- Cushions the patient's hip against the end of a hip drive that turns with the thigh. Needed: 100 a year.
- Datum: the hip axis, with the thigh hanging down. The drive's flat end is 118 mm across, with an 8 mm rounded rim, 230 mm from the machine's mid-plane.
- The patient's side may be as far as 190 mm from that plane.
- Below: a cable leaves the drive's rim halfway between straight down and straight ahead, and the thigh tube starts 75 mm under the axis, from 36 mm behind it to 54 mm ahead. The neck between drive and tube starts 60 mm under the axis and is 35 mm wide to either side.
- Below and ahead: a cover rises to 15 mm under the axis, from 39 mm forward. It is cut away to 61 mm round the axis. Tube, neck and cover stand further inward than the drive's end.
- Behind: the thigh lifts as far as 115°. At any lift, anything level with the drive's end that then lies more than 97 mm behind the axis meets a fixed drum.
- Skin contact through clothing; must come off for washing. Held on the drive's flat end by self-adhesive hook-and-loop tape.

The pad has to be soft, breathable and washable, so it is cut from spacer fabric. At 10 mm thick it ends 220 mm from the mid-plane, well clear of the widest patient.

It is larger than the drive's end, so that the rounded rim is covered where the hip leans on it. A flap reaches 92 mm up and 98 mm forward. Its tip swings at a radius of 120 mm, touches the drum from about 95° of lift and is pushed some 10 mm inward at full lift. Being fabric, it bends aside.

The lower edge stops 57 mm under the axis, 3 mm above the tube's neck. It slants up ahead, just inside the drive's rim where the cable leaves. Ahead it steps up to 10 mm under the axis, 5 mm above the cover. Further back a tongue runs down to 74 mm. Most outer corners have radii of 24 mm or more, so they are less likely to curl.

The part in FreeCAD (millimetres):

```python
"""Hip pad. Soft; its flap bends aside on the drum from about 95 degrees of hip flexion.

x points ahead and z up from the hip axis; y = 0 is the pad's middle, 225 mm from the machine's mid-plane.
"""

import math
import FreeCAD as App
import Part
from FreeCAD import Vector


def outline(corners, level):
    """A face square to y through corners (x, z, radius)."""
    points, ends = [Vector(x, level, z) for x, z, radius in corners], []
    for k, corner in enumerate(corners):
        here, radius = points[k], corner[2]
        back = (points[k - 1] - here).normalize()
        ahead = (points[(k + 1) % len(points)] - here).normalize()
        half = back.getAngle(ahead) / 2
        reach = radius / math.tan(half)
        middle = here + (back + ahead).normalize() * (radius / math.sin(half) - radius)
        ends.append((here + back * reach, middle, here + ahead * reach))
    edges = []
    for this, following in zip(ends, ends[1:] + ends[:1]):
        edges.append(Part.Arc(*this).toShape())
        edges.append(Part.LineSegment(this[-1], following[0]).toShape())
    return Part.Face(Part.Wire(edges))


def prism(corners, lo, hi):
    return outline(corners, lo).extrude(Vector(0, hi - lo, 0))


part = prism([(-38, -77, 3), (-77, -45, 55), (-91, 18, 70), (-70, 72, 25), (30, 74, 30), (78, 100, 24), (102, 58, 40), (80, -10, 10), (56, -10, 3), (42, -42, 30), (8, -57, 30), (-38, -57, 3)], -5, 5)

result = part
Part.show(result)
```
